Service staff must see a warning on the side of a servo motor before they touch it. The label goes on a flat, painted aluminium strip, 19.2 mm wide and 75.1 mm long, with a groove along each long edge.

Requirements:
- Room for two triangular warning symbols side by side, each 15 mm wide and 13 mm high.
- No part may hang over a groove, where a cloth would catch it.
- The surface reaches about 90 °C and is wiped with oil and mild cleaners.
- It must stay on for the motor's life without screws or holes.
- 10,000 a year.

Polyester film withstands 90 °C, oil and wiping, and an adhesive back needs no holes in the motor. Paper would soak up the oil.

Two 15 mm symbols take 30 mm, so the label is 35 mm long. It is 17 mm wide, which leaves 1.1 mm of strip at each side and 2 mm above and below the symbols. A 19 mm label would fill the strip's width but for 0.1 mm at each side. That margin is too small for the need that no part hangs over a groove: a steel-rule die can cut the film about 0.25 mm too wide, which is already more than the strip, and a hand places it only to about 0.5 mm. Together these take about 0.6 mm at one side, so the 17 mm label stays on the strip. The strip's edges still guide the eye in sticking it on straight.

The corners have a 3 mm radius, because a square corner is where peeling starts. The film is 0.1 mm thick, so its edge offers little for a cloth to catch. A steel-rule die cuts the plain outline in one stroke and is a cheap tool for this number.

The part in OpenSCAD (millimetres):

```openscad
// Warning label.

$fn = 96;

LABEL_T = 0.1;
LABEL_W = 17;  // leaves 1.1 of the strip at each side, for cutting and placing
LABEL_R = 3;
LABEL_L = 35;

linear_extrude(LABEL_T)
    offset(r = LABEL_R)
        square([LABEL_L - 2 * LABEL_R, LABEL_W - 2 * LABEL_R], center = true);
```
